An all-steel wheel grips soft ground with 24 V-shaped bars round its rim. Each V is made in two halves; this is the right half.
- It spans from a ring at the wheel's mid-plane to a second ring whose centre is 120 mm to the side. Both are 5 mm thick, with a rim radius of 332.5 mm.
- Notches in both rims seat it at 328 mm radius, slanting 32 degrees across the tread.
- At the mid-plane it meets its mirror-image half. There the V's tip lies 61 mm to one side of the radius that meets the flat seat squarely.
- Worst load: the whole wheel on one stone at mid-span, 3.1 kN inward, or a 2.5 kN driving force along the rim.
- Nothing may pass 395 mm radius, or stand more than 10 mm outside the side ring.
- Stones, mud and constant wear; 57,600 a year.

The driving force decides the section. Between the rings the bar is free over 136 mm. A flat bar on edge, 32 x 4, stands the stone, but the force along the rim bends it about its thin side to over 800 MPa. Angle iron of 32 x 32 x 4 has a leg in each direction: bending along the bar, the stone gives about 140 MPa, and the driving force less.

The driving force is harder on the standing leg itself. If a stone catches that leg by its edge, 28 mm above the other leg, 2.1 kN square to the bar bends it across its 4 mm with 59 N m. Spread over about 56 mm of the leg's root, that is some 400 MPa, past the 355 MPa at which S355 steel yields. The leg may take a slight set there, but it doesn't fold: that would need about 80 N m.

One leg lies in the notches, where it can be welded to both rings. The other stands up to 365 mm radius and bites.

At this number the part has to be a plain saw cut. Both ends are mitred at the same 32 degrees, so each cut finishes one piece and starts the next, with no waste but the saw's kerf. The inner end then meets its partner on the mid-plane, and the outer end stands parallel to the side ring, 3.5 mm beyond it. The length is 148.6 mm.

The model, in build123d:

```python
"""Right grouser, lying along X. The origin is the V's tip at the wheel's mid-plane; z = 0 is the seat, 328 mm from the wheel's axis, and Z points outward."""

import math
from build123d import *

def sin(degrees):
    return math.sin(math.radians(degrees))


def cos(degrees):
    return math.cos(math.radians(degrees))


GROUSER_LEG = 32
GROUSER_T = 4
GROUSER_HALF = 126
CHEVRON = 32
GROUSER_L = GROUSER_HALF / cos(CHEVRON)


def outline(points, radii=None):
    """A polygon; radii rounds the corners with those numbers."""
    with BuildSketch(mode=Mode.PRIVATE) as sketch:
        with BuildLine():
            Polyline(*points, close=True)
        make_face()
        for k, radius in (radii or {}).items():
            fillet(sketch.vertices().sort_by_distance((*points[k], 0))[0], radius)
    return sketch.sketch


def angle_iron():
    leg, t = GROUSER_LEG, GROUSER_T
    return outline([(0, 0), (leg, 0), (leg, t), (t, t), (t, leg), (0, leg)])


section = angle_iron()
first = -GROUSER_L
last = 0
start = -CHEVRON
end = -CHEVRON

with BuildPart(mode=Mode.PRIVATE) as part:
    with BuildSketch(Plane.YZ.offset(first - 60)):
        add(section)
    extrude(amount=last - first + 120)
    split(bisect_by=Plane((first, 0, 0), z_dir=(cos(start), -sin(start), 0)), keep=Keep.TOP)
    split(bisect_by=Plane((last, 0, 0), z_dir=(cos(end), -sin(end), 0)), keep=Keep.BOTTOM)

result = part.part
```
